- Job: a red trim plate that fills the gap between the wheels on each side of a pupils' robot car, below another trim plate.
- Fixing: two M3 screws, 10 mm apart on a level line, clamp it flat against the back of the upper plate. Take the point midway between them as the datum.
- The upper plate covers everything from 4 mm below the datum upward. Its brackets stand behind it, from 6 mm above the datum upward.
- The steered wheels sweep past beyond 55 mm to the front or rear of the datum.
- The floor is 72 mm below the datum; keep 20 mm clear of it.
- It carries only its own weight and knocks from hands and furniture, indoors.
- Left and right sides must take the same part.
- Needed: 20,000 a year.

Nothing loads this plate, so its outline is free for looks. I draw a swept shield about 77 mm long and 40 mm high, with a pointed nose, a notch in its lower edge and curved flanks. It reaches 40 mm forward and 37.5 mm back from the datum, short of the wheels' sweep, and about 36 mm down, half way to the floor.

The top edge stands 4.5 mm above the screws, 1.5 mm short of the brackets, so the upper plate hides that edge and 2.8 mm of material remains over the 3.4 mm holes. All outline corners are rounded to 0.6 mm, since hands will meet them.

Glass-epoxy laminate, 1.6 mm thick, is routed to this shape without a die and gets its red from the board house's mask. It is flat and plain on both faces, so turning it over makes the other side's part.

CAD program (build123d, mm):

```python
"""Shield plate. The lower ornament, about the middle of its two screws."""

from build123d import *

PITCH = 10
HOLE = 3.4
PLATE = 1.6

with BuildPart() as plate:
    with BuildSketch() as outline:
        with BuildLine():
            Polyline((27.5, -8), (23.5, -11.5), (8, 4.5), (-29, 4.5), (-37.5, -17))
            ThreePointArc((-37.5, -17), (-27.5, -25.5), (-16, -32))
            Polyline((-16, -32), (-1.5, -28.5), (-5.5, -35))
            ThreePointArc((-5.5, -35), (18, -33.5), (40, -20))
            ThreePointArc((40, -20), (33, -15), (27.5, -8))
        make_face()
        fillet(outline.vertices(), 0.6)
        with GridLocations(PITCH, 0, 2, 1):
            Circle(HOLE / 2, mode=Mode.SUBTRACT)
    extrude(amount=PLATE)

result = plate.part
```
